The friction of a microscope binocular's hinge comes from a wave spring, 22.3 mm inside and 29 mm outside, pressed to 0.55 mm height with about 110 N. This part presses it and sets that height to within 0.05 mm, on a hollow brass shaft threaded M22 × 0.5. It sits at the bottom of a 30 mm bore, where 3.9 mm of height is free between the spring and a prism. A fitter reaches it only from the end, turns it until the hinge feels right, and then it must keep its place for years. Light passes through the shaft, so shiny faces are unwelcome. There are two hinges in each head, 800 a year.

With a 0.5 mm pitch, 0.05 mm of height is a tenth of a turn, easy to set by hand. I make the nut a plain ring turned from aluminium and anodised black. Its 29 mm outside covers the whole spring and leaves 0.5 mm all round in the bore. A hexagon would leave no room for a socket there.

At 3 mm high it carries six turns of thread and stays 0.9 mm short of the prism. The 110 N is a light load for that much thread.

For the tool there are two blind holes in the end face, 1.5 mm across and 1.5 mm deep, 12.75 mm from the centre. That is the middle of the ring, with 1 mm of metal towards the thread and towards the rim. Once the friction is right, thread-locker holds the setting.

CAD program (FreeCAD, mm):

```python
"""Hinge nut."""

import FreeCAD as App
import Part
from FreeCAD import Vector

SHAFT_D = 22
NUT_D = 29
NUT = 3
NUT_SPANNER_HOLES = [(0, s * (SHAFT_D + NUT_D) / 4) for s in (-1, 1)]

result = Part.makeCylinder(NUT_D / 2, NUT).cut(Part.makeCylinder(SHAFT_D / 2, NUT))
for x, y in NUT_SPANNER_HOLES:
    result = result.cut(Part.makeCylinder(1.5 / 2, 1.5, Vector(x, y, NUT - 1.5)))

Part.show(result)
```
